- The part is a catch that holds a rotating latch cam at either end of its 90° turn, inside a wafer pod's door.
- Datum: the cam's axis; x horizontal, y vertical; depths from the door's outer face.
- Cam rim: 62 mm across, from 11.7 to 14.2 mm deep. It has two round notches of 2.5 mm radius, centred 32.3 mm from the axis and 90° apart; one faces -x at each end of the turn.
- Mounting: two round pins, 3.08 mm across and 6 mm long, at x -33.5, y ±30. They stand on a floor 17.5 mm deep and point toward the outer face.
- Ribs on the cover end 11.4 mm deep, in front of both pins.
- The catch may take at most 0.2 N·m from the key that turns the cam.
- It must shed no metal, and bears washing and drying.
- Yearly need: 2,000.

With a pin at each end and the cam between them, a straight leaf spring is the simplest catch. It is 1.4 mm thick, 6 mm deep and 60 mm between its eyes, with a round nose of 2 mm radius in the middle.

At rest the nose presses 0.2 mm into the notch, which takes up play. To leave it, the nose must rise 1.4 mm to the rim. With free ends the leaf's stiffness is 48EI/L³ = 0.85 N/mm, so 1.2 N; if the eyes hold the ends fast it is four times that, 4.8 N. Even then the notch's lip turns it into at most about 2.8 N round the 31 mm rim, or 0.09 N·m before friction, inside the limit. Bending stress stays under 20 MPa.

Acetal springs well, slides on the cam without grease and sheds no metal. The 3.0 mm eyes press onto the 3.08 mm pins, and the cover's ribs keep them there. One flat profile with 0.5° of draft moulds in two halves. How firm the click feels is to be tested.

CAD program (OpenSCAD, mm):

```openscad
// Detent. Origin: the middle of the leaf, 33.5 mm to the -x side of the cam's axis,
// on the floor 17.5 mm deep; -z points toward the door's outer face.

$fn = 96;

CAM_D = 62;
DETENT_X = -33.5;
DETENT_SPAN = 60;
DETENT_H = 6;
DETENT_W = 1.4;
EYE_D = 6;
HOLE_D = 3;
NOSE_D = 4;
DRAFT = 0.5;
eps = 0.01;

inset = DETENT_H * tan(DRAFT);
eyes = [for (side = [-1, 1]) [0, side * DETENT_SPAN / 2]];

// Drafted bar, widest at z = 0 and narrowing downwards.
module bar(width, length) {
    mirror([0, 0, 1])
        linear_extrude(height = DETENT_H,
                       scale = [1 - 2 * inset / width, 1 - 2 * inset / length])
            square([width, length], center = true);
}

// Drafted round boss, widest at z = 0 and narrowing downwards.
module boss(d) {
    translate([0, 0, -DETENT_H])
        cylinder(h = DETENT_H, d1 = d - 2 * inset, d2 = d);
}

module detent() {
    difference() {
        union() {
            bar(DETENT_W, DETENT_SPAN);
            for (p = eyes) translate(p) boss(EYE_D);
            translate([-DETENT_X - CAM_D / 2 - 0.6, 0]) boss(NOSE_D);
        }
        for (p = eyes)
            translate([p[0], p[1], -DETENT_H - eps])
                cylinder(h = DETENT_H + 2 * eps, d = HOLE_D);
    }
}

detent();
```
